The lift of a transport robot is driven by a gearbox whose output points down and carries a belt pinion. I need the stand that holds it over the base plate.

Datum: the pinion's axis and the base plate's top.

- The gearbox sits with its face at height 81: pilot 40, four M5 on a 52 circle.
- The pinion hangs from 12 to 34 below that face. Two belts leave it toward -x, within ±32 of the axis where they pass 34 from it.
- The base plate has four M6 threads, on 34 along x and 148 across.
- The belts go on slack, so the stand must move 8 toward -x, and 3 the other way to tension them.
- Two tensioning screws push it toward +x at height 35, 44 each side of the axis.

The belts pull with up to 600 N. We build 300 a year.

The pinion and its belts need free space under the gearbox and an open side toward -x. A hat section gives both: one strip of 4.76 mm S235, laser-cut and bent, 81 mm high and 68 wide, open at its ends. The inner faces of the legs stand 41.6 mm from the axis, clear of the belts.

The legs lie along the pull, so they bend edgewise. With 600 N at 58 mm above the base, they see 34,800 / 7,340 = 5 MPa. The same placing puts the end edge of each leg at 44 mm, right in front of a tensioning screw, so no extra lug is needed.

The feet have 6.6 mm slots with 11 mm between end centres, set 2.5 mm off the middle. That gives the 8 mm of slack one way and 3 mm of tensioning the other. The pilot hole is 40.3, so the gearbox centres itself while its four screws go in from below.

The part in OpenSCAD (millimetres):

```openscad
// Motor stand.

$fn = 96;

FLOOR = 33;
GEAR_PILOT = 40;
GEAR_CIRCLE = 52;
STAND_T = 4.76;
STAND_R = 5;
STAND_Z = 114;
STAND_W = 68;
STAND_HALF = 44;
STAND_FOOT = 88;
STAND_BOLTS = [34, 148];
STAND_SLACK = 8;  // its slots close the centres by 8 to fit the belts
STAND_TAKE_UP = 3;
CLEAR_5 = 5.5;
CLEAR_6 = 6.6;
SIDES = [1, -1];  // left and right, or front and rear
SQUARE = [45, 135, 225, 315];
STAND_SLOT = STAND_SLACK + STAND_TAKE_UP;
eps = 0.1;

// Four points of a rectangular bolt pattern.
function corners(dx, dy, at = [0, 0]) =
    [for (i = SIDES, j = SIDES) at + [i * dx / 2, j * dy / 2]];

// Points on a bolt circle.
function circle_of(d, angles, at = [0, 0]) =
    [for (a = angles) at + d / 2 * [cos(a), sin(a)]];

// Points on an arc, from angle a to angle b.
function arc(c, r, a, b, n = $fn / 4) =
    [for (i = [0 : n]) let (w = a + (b - a) * i / n) c + r * [cos(w), sin(w)]];

GEAR_SCREW_AT = circle_of(GEAR_CIRCLE, SQUARE);
STAND_SLOT_AT = corners(STAND_BOLTS[0], STAND_BOLTS[1], [(STAND_SLACK - STAND_TAKE_UP) / 2, 0]);

// The section of a bent strip: a hat that stands on its feet, with inside radius r.
module hat(half, foot, height, t, r) {
    bend = r + t / 2;   // radius of the middle line
    low = r + t;        // height of the feet's bend centres
    high = height - r - t;

    // One skin of the strip, from the left foot to the right one.
    function skin(z, r_foot, r_top) = concat(
        [[-foot, z]],
        arc([-half - bend, low], r_foot, -90, 0),
        arc([-half + bend, high], r_top, 180, 90),
        arc([half - bend, high], r_top, 90, 0),
        arc([half + bend, low], r_foot, 180, 270),
        [[foot, z]]
    );

    upper = skin(t, r, r + t);
    lower = skin(0, r + t, r);
    polygon(concat(upper, [for (i = [len(lower) - 1 : -1 : 0]) lower[i]]));
}

// A slot along x, by the distance between its end centres and its width.
module slot(length, width) {
    hull()
        for (i = SIDES)
            translate([i * length / 2, 0])
                circle(d = width);
}

difference() {
    rotate([90, 0, 90])
        linear_extrude(STAND_W, center = true)
            hat(STAND_HALF, STAND_FOOT, STAND_Z - FLOOR, STAND_T, STAND_R);

    translate([0, 0, -eps])
        linear_extrude(STAND_Z + eps) {
            circle(GEAR_PILOT / 2 + 0.15);
            for (p = GEAR_SCREW_AT)
                translate(p)
                    circle(d = CLEAR_5);
            for (p = STAND_SLOT_AT)
                translate(p)
                    slot(STAND_SLOT, CLEAR_6);  // for the belts' tension
        }
}
```
